- Holds one ball bearing of a tilting cross tube on a thin side plate.
- Bearing: 6804, 20 × 32 × 7 mm. Its outer ring stands still. A collar on the tube presses the inner ring toward the plate, so the housing must stop the outer ring on that side.
- Plate: 2 mm aluminium with a 35.2 mm hole on the tube's axis, and four 3.4 mm holes on a 43 mm circle. M3 × 8 screws come through from the plate's far side.
- A servo case starts 30 mm from the axis on the housing's side of the plate.
- Radial load: 120 N with one of the tube's two propellers running. Slow swinging through 270°.
- Outdoors, dry. Needed: 120 a year.

A 2 mm plate is too thin to seat a 7 mm bearing, so the housing gives the ring its full width. It is a flange 50 mm across and 7 mm thick, inside the 30 mm left by the servo.

The seat is bored to 31.98 mm, an N7 press fit. The propellers' thrust swings with the tube, so the load travels round the outer ring, which would creep in a loose seat. Behind it the bore narrows to 30 mm, a 1 mm shoulder that takes the collar's push and stays clear of the inner ring. A 35 mm spigot, as long as the plate is thick, centres the housing in its hole, so the screws only clamp.

The four M3 threads run through the flange. The screws engage 6 mm of them, with 4 mm of metal left between thread and seat.

All but the four screw holes is round about one axis, so it is turned from 6061-T6, then drilled and tapped. Seat and shoulder are cut in one chucking, which keeps them square to each other.

The part in build123d (millimetres):

```python
"""Bearing housing."""

from build123d import *

PLATE_T = 2
BEARING_W = 7
SEAT_D = 31.98
HOUSING_D, SPIGOT_D, SHOULDER_D, HOUSING_PCD = 50, 35, 30, 43
ON_Z = (Align.CENTER, Align.CENTER, Align.MIN)
UNDER_Z = (Align.CENTER, Align.CENTER, Align.MAX)

with BuildPart() as housing:
    Cylinder(HOUSING_D / 2, BEARING_W, align=ON_Z)
    Cylinder(SPIGOT_D / 2, PLATE_T, align=UNDER_Z)
    Cylinder(SHOULDER_D / 2, 3 * BEARING_W, mode=Mode.SUBTRACT)
    Cylinder(SEAT_D / 2, BEARING_W, align=ON_Z, mode=Mode.SUBTRACT)
    chamfer(housing.edges().group_by(Axis.Z)[-1] + housing.edges().group_by(Axis.Z)[0].sort_by(SortBy.RADIUS)[-1:], 0.4)
    with PolarLocations(HOUSING_PCD / 2, 4, 45):
        Hole(1.5)  # M3

result = housing.part
```
